This part fills the rim of a chest's lid and carries the fittings that hold the lid open. Sideways and backward places are from the lid's centre.

- The rim's inner faces are 630 x 225 mm apart. At its top edge a rebate 12 mm deep widens this to 642 x 237 mm. The upper faces must finish flush.
- The rim's sides all have their grain lengthwise, so the rim keeps its size while the air changes from dry to damp.
- Two stay brackets, 4 mm thick, are fixed underneath with 3 x 16 countersunk screws, at ±305.2 sideways and 61 and 89 mm back. Each is dragged with about 36 N whenever the lid moves.
- The underside is seen when the lid is up, and the outside is a plain polished face.
- 200 a year, at a modest cost.

A solid board 237 mm wide would swell and shrink by 1.7 mm inside a rim that doesn't move, and would burst the corners or open a gap. A floating framed panel would cure that at the cost of another frame. Veneered plywood, 15 mm thick, can simply be glued in.

The edge is a tongue 12 mm thick that fills the rebate, 641.8 x 236.8 mm, which leaves 0.1 mm a side for glue. It is cut with the sheet face down, so the 12 mm is gauged from the polished face, and the two faces meet flush whatever the sheet's real thickness. The remaining 3 mm below measures 629 x 224 mm and clears the rim's inner faces by 0.5 mm all round.

Through a 4 mm bracket a 16 mm screw goes 12 mm into the wood. The 2.1 mm pilots stop there, with 3 mm left under the outer face.

The part in OpenSCAD (millimetres):

```openscad
// Lid top.

$fn = 96;

L = 670;
D = 265;
T = 20;  // walls, flap frame and lid rim
FIT = 0.2;
ROOM = 0.5;  // where two pieces must not bear
HOUSING = 6;
TOP_T = 15;  // veneered plywood
TOP_TONGUE = 12;  // the tongue is gauged from its face, which so lies flush with the rim
FLAT_PILOT = 2.1;
HINGE_SCREW = 16;
CAST_T = 3;
STAY_X = 301;
STAY_T = 2;
STAY_PLATE_T = 4;  // brackets and guides
BRACKET_HOLE = 14;
BRACKET_W = 17;
BRACKET_Y = 75;  // from the middle of the chest, lid shut
SHOULDER_PLAY = 0.3;
EAR_OUT = STAY_T / 2 + SHOULDER_PLAY + CAST_T;  // from the middle of the bar to the far face of its bracket's ear
BOTH = [-1, 1];

BRACKET_SCREWS = [
    for (s = BOTH, t = BOTH)
        [s * (STAY_X - EAR_OUT + BRACKET_W / 2), BRACKET_Y + t * BRACKET_HOLE]
];
TOP_L = L - 2 * (T - HOUSING) - FIT;
TOP_W = D - 2 * (T - HOUSING) - FIT;
CEILING = [for (size = [L, D]) size - 2 * (T + ROOM)];

eps = 0.01;

module pilots() {
    for (p = BRACKET_SCREWS)
        translate([p[0], p[1], -eps])
            cylinder(d = FLAT_PILOT, h = HINGE_SCREW - STAY_PLATE_T + eps);
}

module top() {
    difference() {
        union() {
            linear_extrude(TOP_T)
                square(CEILING, center = true);
            translate([0, 0, TOP_T - TOP_TONGUE])
                linear_extrude(TOP_TONGUE)
                    square([TOP_L, TOP_W], center = true);
        }
        pilots();
    }
}

top();
```
